Once the coils lie in a stator's slots, something must close each slot towards the rotor and insulate the wires there. There are 24 slots in a motor, so we need 48,000 pieces a year.

Radii are from the shaft axis. The slot opens to the bore through a mouth 2 mm wide. Behind the tooth tips, at 25.7 mm, it is 4.25 mm wide, and its sides spread by 7.5° each. A paper liner 0.25 mm thick covers the sides and bottom, but not the mouth. The core is 100 mm long and the liner stands out 4 mm at each end, where the coils begin to turn. The rotor's surface runs at 24.7 mm.

The piece is pushed in lengthwise with the coil, whose enamelled wires of 0.71 mm press on it. Varnish then sets everything. The winding runs at 220 V and up to 155 °C.

The liner leaves the slot open at its mouth, and its two edges end at the tooth tips. A flat strip would close the mouth but leave a joint at each corner, where a wire could touch the iron. So the wedge is a U: its floor spans the mouth and its legs run 3.5 mm up the slot, inside the liner.

- **Material:** aramid paper 0.25 mm thick stands 155 °C and takes little room from the copper. It is die-cut flat and formed hot.
- **Width:** 3.7 mm outside at the floor, the room between the liner's sides. That is 0.87 mm more than the mouth on each side, so the tooth tips keep the wedge away from the rotor.
- **Legs:** they spread with the slot's sides and lie flat on the liner. The bends have an inside radius of 0.5 mm.
- **Length:** 108 mm, level with the liner 4 mm beyond each end of the core, so the wires leave the slot over paper and not over a steel edge.

The model, in OpenSCAD:

```openscad
// Slot wedge.

$fn = 96;

STACK_L = 100;
SLOTS = 24;
TOOTH = 2.5;
SLOT_FROM = 25.7;
SLOT_CENTRE = 33.6;
// the wedge is a U whose legs lap the liner
PAPER_T = 0.25;
WEDGE_LEG = 3.5;
WEDGE_BEND = 0.5;
END_TURN_GAP = 4;

SLOT_R = SLOT_CENTRE * sin(180 / SLOTS) - TOOTH / 2;
SLOT_L = STACK_L + 2 * END_TURN_GAP;

function slot_half_width(x, inset = 0) =
    x * tan(180 / SLOTS) - (TOOTH / 2 + inset) / cos(180 / SLOTS);

// The flanks of a slot between two parallel teeth, from the radius start out to the slot's centre.
module slot_section(start, inset = 0) {
    polygon([for (p = [[SLOT_CENTRE, 1], [start, 1], [start, -1], [SLOT_CENTRE, -1]])
        [p[0], p[1] * slot_half_width(p[0], inset)]]);
}

// The slot inside its liner, or inside the wedge as well, with the wedge's two bends.
module slot_room(inset) {
    bend = WEDGE_BEND + PAPER_T - inset;
    offset(r = bend) offset(delta = -bend)
        slot_section(SLOT_FROM + inset, PAPER_T + inset);
}

module wedge_section() {
    intersection() {
        difference() {
            slot_room(0);
            slot_room(PAPER_T);
        }
        translate([0, -SLOT_R])
            square([SLOT_FROM + WEDGE_LEG, 2 * SLOT_R]);
    }
}

translate([0, 0, -END_TURN_GAP])
    linear_extrude(height = SLOT_L)
        wedge_section();
```
